A spring-loaded frame presses two wheeled arms against a tube. This is one of its two side rails; the other lies 70 mm away. Datum: middle of the back edge, x toward the tube, y up, mm.

- Arm pivots: 8 mm pins at x 53, y ±27, each closed outside by a 20 mm cap with four M2.5 screws on a 13 circle.
- Spring trunnions: 12.95 mm stubs turn at x 11, y ±138, each pushing back with 107 N.
- Cross-rod boss: 12 mm pilot at x 46, y 2, with four M2.5 screws on an 18 circle, at 45°. It holds the rail with 200 N.
- Cross members, M3 countersunk: x 4.5 and 19.5 at y ±151, ±162.5; x 9 and 63 at y ±7.5; x 31 at y 110, 27, −63, −93.
- Back covers: 2 thick, flush, from 11 to 122 above and below the middle; M2.5 screws at y ±19, ±114.
- 12 a year.

The rail works as a beam, held in the middle and pushed back near both ends. Beside the central lobe the moment is 107 N × 94 mm = 10 N m on a section 36 mm deep and 5 mm thick, which gives about 9 MPa. Strength is no issue; the outline follows the holes.

It is therefore 73 mm deep only round the pivots, the boss and the front cross member, 38 mm along the middle, and 24 mm at the ends, where just the end blocks and trunnions sit.

6061-T6 plate of 5 mm takes M2.5 threads in its face and its back edge. The back edge is set in by 2 mm where the covers lie.

The blank is laser-cut. Pivot, trunnion and boss holes are reamed in one set-up from the inside, since their spacing sets the springs' length and so the force on the wheels.

The part in CadQuery (millimetres):

```python
"""Near rail."""

import math
import cadquery as cq

PITCH = {2: 0.4, 2.5: 0.45, 3: 0.5, 4: 0.7, 5: 0.8, 6: 1}
CLEAR = {2.5: 2.9, 3: 3.4, 4: 4.5, 5: 5.5, 6: 6.6}
LEAD_IN = 0.3
PLATE_T = 5
SKIN_T = 2
RAIL_END, RAIL_END_W, RAIL_W, RAIL_STEP, RAIL_SLANT = 167, 24, 38, 119, 102
LOBE_W, LOBE_H, LOBE_R, LOBE_ROOT_R = 73, 44, 15, 8
END_SCREW_X, END_SCREW_Y = (4.5, 19.5), (4.5, 16)
CROSS_BAR = (18, 22)
CROSS_BAR_X = (9, 63)
CROSS_PITCH = 15
TIE_X = 31
TIE_Y = (110, 27, -63, -93)
BACK_END = 122
BACK_SCREW_Y = (19, 114)
ROD_AT = (46, 2)
BOSS_PILOT_D = 12
BOSS_PCD = 18
PIVOT_AT = (53, 27)
PIVOT_D = 8
CAP_PCD = 13
TRUNNION_AT = (11, 138)
TRUNNION_STUB_D = 13
SIDES = (-1, 1)


def circle_of(pcd, count, at=(0, 0), start=0):
    turns = [math.radians(start + 360 * k / count) for k in range(count)]
    return [(at[0] + pcd / 2 * math.cos(a), at[1] + pcd / 2 * math.sin(a)) for a in turns]


def seat(places, d):
    """A bore with a lead-in."""
    return places.cskHole(d, d + 2 * LEAD_IN, 90)


def tapped(body, plane, points, d, depth):
    """A blind thread over its core hole."""
    body = body.copyWorkplane(cq.Workplane(plane)).pushPoints(points).hole(d, depth)
    return body.copyWorkplane(cq.Workplane(plane)).pushPoints(points).hole(d - PITCH[d], depth + 3 * PITCH[d])


def sunk(places, d):
    """A clearance hole for an ISO 10642 screw."""
    return places.cskHole(CLEAR[d], 2.24 * d, 90)


def outline(points, thickness):
    """A polygon plate; a third number rounds that corner."""
    body = cq.Workplane("XY").polyline([p[:2] for p in points]).close().extrude(thickness)
    for x, y, r in (p for p in points if len(p) == 3):
        body = body.edges(cq.selectors.NearestToPointSelector((x, y, thickness / 2))).fillet(r)
    return body


PIVOTS = [(PIVOT_AT[0], s * PIVOT_AT[1]) for s in SIDES]
RAIL_SCREWS = [
    *[(x, s * (RAIL_END - y)) for s in SIDES for x in END_SCREW_X for y in END_SCREW_Y],
    *[(x, s * CROSS_PITCH / 2) for x in CROSS_BAR_X for s in SIDES],
    *[(TIE_X, y) for y in TIE_Y],
]
CAP_SCREWS = [p for pivot in PIVOTS for p in circle_of(CAP_PCD, 4, pivot)]
BOSS_SCREWS = circle_of(BOSS_PCD, 4, ROD_AT, 45)

mid = CROSS_BAR[1] / 2
corners = [(0, -RAIL_END), (RAIL_END_W, -RAIL_END), (RAIL_END_W, -RAIL_STEP), (RAIL_W, -RAIL_SLANT), (RAIL_W, -LOBE_H, LOBE_ROOT_R), (LOBE_W, -LOBE_H, LOBE_R),
           (LOBE_W, LOBE_H, LOBE_R), (RAIL_W, LOBE_H, LOBE_ROOT_R), (RAIL_W, RAIL_STEP), (RAIL_END_W, RAIL_STEP, 2), (RAIL_END_W, RAIL_END), (0, RAIL_END)]
plate = outline(corners, PLATE_T)

# the back plates lie flush
plate = plate.cut(
    cq.Workplane("XY")
    .pushPoints([(0, s * (mid + BACK_END) / 2) for s in SIDES])
    .rect(2 * SKIN_T, BACK_END - mid)
    .extrude(PLATE_T)
)

plate = sunk(plate.faces(">Z").workplane(origin=(0, 0, 0)).pushPoints(RAIL_SCREWS), 3)
plate = plate.faces(">Z").workplane(origin=(0, 0, 0)).pushPoints(CAP_SCREWS + BOSS_SCREWS).hole(2.5)
plate = seat(plate.faces("<Z").workplane(origin=(0, 0, 0)).pushPoints(PIVOTS), PIVOT_D)
plate = seat(
    plate.faces("<Z").workplane(origin=(0, 0, 0)).pushPoints([(TRUNNION_AT[0], s * TRUNNION_AT[1]) for s in SIDES]),
    TRUNNION_STUB_D,
)
plate = seat(plate.faces(">Z").workplane(origin=(0, 0, 0)).pushPoints([ROD_AT]), BOSS_PILOT_D)

back = cq.Plane(origin=(SKIN_T, 0, PLATE_T / 2), xDir=(0, 1, 0), normal=(-1, 0, 0))
plate = tapped(plate, back, [(s * y, 0) for s in SIDES for y in BACK_SCREW_Y], 2.5, 7)

result = plate
```
